On the intermediate shaft of a gimbal drive, this wheel takes the torque from a 20-tooth pinion of module 0.4 and steps the speed down 3:1. Centres are 16 mm apart. The wheel slides onto a 4.99 mm seat up to the end of the shaft's own teeth, whose root circle is 7.75 mm; take that end as zero. The pinion's teeth span 2.8 to 6.8 mm. A second shaft, 22.5 mm away, has a 25 mm flange up to 0.8 mm, and a bearing boss of 12.5 mm radius begins at 7.1 mm. Close by the zero plane, gear teeth with a 37 mm tip circle turn on that same second axis. A 1 mm cross hole in the seat lies at 1.5 mm. Holding torque is 0.75 N·m, in vacuum; 40 wheels a year.

A 3:1 step from 20 teeth asks for 60, so the tip circle is 24.8 mm. That overlaps the neighbouring flange and boss, and the teeth must run between them. A 3 mm face from 3.3 to 6.3 mm clears the flange by 2.5 mm and the boss by 0.8 mm, and stays within the pinion's width.

A hub fills the 3.3 mm down to the shaft's teeth. At 7.5 mm it passes the neighbour's tips with 22.5 − 18.5 − 3.75 = 0.25 mm. A 1 mm spring pin goes through it; 0.75 N·m on the 5 mm seat is 300 N, shared by two shear faces.

The teeth carry 0.75 / 0.012 = 63 N. The material is stainless 420, hobbed and then hardened to about 44 HRC, with the bore ground. A 0.5 mm radius between hub and web guards against quench cracks. Six 4 mm holes at 8 mm radius save mass and leave 1.5 mm under the tooth roots.

CAD program (CadQuery, mm):

```python
"""Layshaft wheel. The brief's zero, the end of the shaft's own teeth, is at Z = 1.2 here; its heights run along +Z."""

import math
import cadquery as cq


def polar(r, angle, centre=(0, 0)):
    return (centre[0] + r * math.cos(math.radians(angle)), centre[1] + r * math.sin(math.radians(angle)))


LEAD_IN = 0.3
FINE = 0.4
WHEEL_TEETH = 60
THINNING, QUENCH_R = 0.02, 0.5  # off each tooth
LAY_FACE = (-6.5, 1.2)
WHEEL_FACE = (4.5, 7.5)
WHEEL_HUB_D, WHEEL_BORE, WHEEL_PIN = 7.5, 5, 2.7  # the hub lies inside the layshaft's root circle, clear of the neighbouring gear's 37 mm tip circle
WHEEL_HOLES, WHEEL_HOLE_D = [polar(8, 30 + 60 * k) for k in range(6)], 4
SPRING_PIN = 1


def involute_gear(module, teeth, face):
    """20 degree involute teeth, the first on +X."""
    pitch = module * teeth / 2
    base, root, tip = pitch * math.cos(math.radians(20)), pitch - 1.25 * module, pitch + module

    def roll(r):
        a = math.acos(base / r)
        return math.degrees(math.tan(a) - a)

    def half(r):
        return 90 / teeth - math.degrees(THINNING / 2 / pitch) + roll(pitch) - roll(r)

    middle = (root + tip) / 2
    step = 360 / teeth
    outline = cq.Workplane("XY", origin=(0, 0, face[0])).moveTo(*polar(root, -half(root)))
    for k in range(teeth):
        angle = k * step
        outline = (
            outline
            .threePointArc(polar(middle, angle - half(middle)), polar(tip, angle - half(tip)))
            .threePointArc(polar(tip, angle), polar(tip, angle + half(tip)))
            .threePointArc(polar(middle, angle + half(middle)), polar(root, angle + half(root)))
            .threePointArc(polar(root, angle + step / 2), polar(root, angle + step - half(root)))
        )
    return outline.close().extrude(face[1] - face[0])


z0, z1 = LAY_FACE[1], WHEEL_FACE[1]

hub = cq.Workplane("XY", origin=(0, 0, z0)).circle(WHEEL_HUB_D / 2).extrude(WHEEL_FACE[0] - z0)

# a bore chamfered at both ends
bore = (
    cq.Workplane("XZ")
    .polyline([
        (0, z0),
        (WHEEL_BORE / 2 + LEAD_IN, z0),
        (WHEEL_BORE / 2, z0 + LEAD_IN),
        (WHEEL_BORE / 2, z1 - LEAD_IN),
        (WHEEL_BORE / 2 + LEAD_IN, z1),
        (0, z1),
    ])
    .close()
    .revolve(360, (0, 0), (0, 1))
)

holes = (
    cq.Workplane("XY", origin=(0, 0, WHEEL_FACE[0]))
    .pushPoints(WHEEL_HOLES)
    .circle(WHEEL_HOLE_D / 2)
    .extrude(WHEEL_FACE[1] - WHEEL_FACE[0])
)

cross_hole = cq.Workplane("YZ").center(0, WHEEL_PIN).circle(SPRING_PIN / 2).extrude(10, both=True)

result = (
    involute_gear(FINE, WHEEL_TEETH, WHEEL_FACE)
    .union(hub)
    .edges(cq.selectors.NearestToPointSelector((0, 0, WHEEL_FACE[0])))
    .fillet(QUENCH_R)
    .cut(bore)
    .cut(holes)
    .cut(cross_hole)
)
```
